Neighbouring drive bays in a server are parted by two upright plates, back to back; this is one of them. Distances y run back from the blade's front face.

- Floor and lid: 1 mm sheets, 17 mm apart, with slots 5.4 x 1.3 mm for the plate. Both plates of a pair have slots at y = 52 mm. The right one has another at 13 mm, the left one at 91 mm.
- Bays: 78 mm wide at 82.8 mm pitch. Rivets 2.5 mm thick pass between the plates.
- Carriers: slide along the plate from y = 6.5 mm. A barb 6 mm high, at mid-height, must catch in the left plate between y = 31 and 35 mm.
- One piece should serve both sides.
- Quantity: 24,000 a year.

The bays leave 82.8 − 78 = 4.8 mm for two plates and a 2.5 mm rivet. Plates of 1 mm leave a 2.8 mm gap; 1.2 mm plates would leave 2.4 mm and foul the rivet.

The plate is a flat blank in galvanised steel, 91 x 17 mm. A compound die pierces and blanks it in one stroke, which suits 24,000 a year and keeps holes and edges in register. Tumbling takes off the burrs where carriers slide.

Tabs 5 mm wide stand 1 mm out of both long edges, flush with the sheets they enter. One pair is at the middle and one 39 mm to one side. Turned end for end, the second pair lands at y = 13 or at 91 mm, so the same piece fits left and right.

The barb needs one window, but there are two, each 8 mm square and 17.5 mm from the middle. Whichever way the plate is turned, one of them lies at y = 34.5 mm.

The model, in FreeCAD:

```python
"""Divider, drawn flat about its middle, which stands 52 mm behind the blade's front face.

Here x runs along the blade's depth and y runs up; +x points back in the left plate and forward in the right one.
"""

import FreeCAD as App
import Part
from FreeCAD import Vector

T = 1
BAY_H = 17
WALL_FRONT = 6.5
DIVIDER_Y = 52
DIVIDER_TAB = 39
CATCH_Y = 34.5
CATCH = 8


def rounded_box(x, length, width, height):
    """Box centred on (x, 0, 0), with its upright edges rounded."""
    box = Part.makeBox(length, width, height, Vector(x - length / 2, -width / 2, -height / 2))
    upright = [e for e in box.Edges if e.BoundBox.ZLength > height / 2]
    return box.makeFillet(0.5, upright)


plate = rounded_box(0, 2 * (DIVIDER_Y - WALL_FRONT), BAY_H, T)
tabs = [rounded_box(x, 5, BAY_H + 2 * T, T) for x in (0, DIVIDER_TAB)]
# two windows, so that one meets the barb whichever way round the plate stands
windows = [
    rounded_box(x, CATCH, CATCH, 2 * T)
    for x in (-(DIVIDER_Y - CATCH_Y), DIVIDER_Y - CATCH_Y)
]
divider = plate.multiFuse(tabs).cut(windows).removeSplitter()

result = divider
Part.show(result)
```
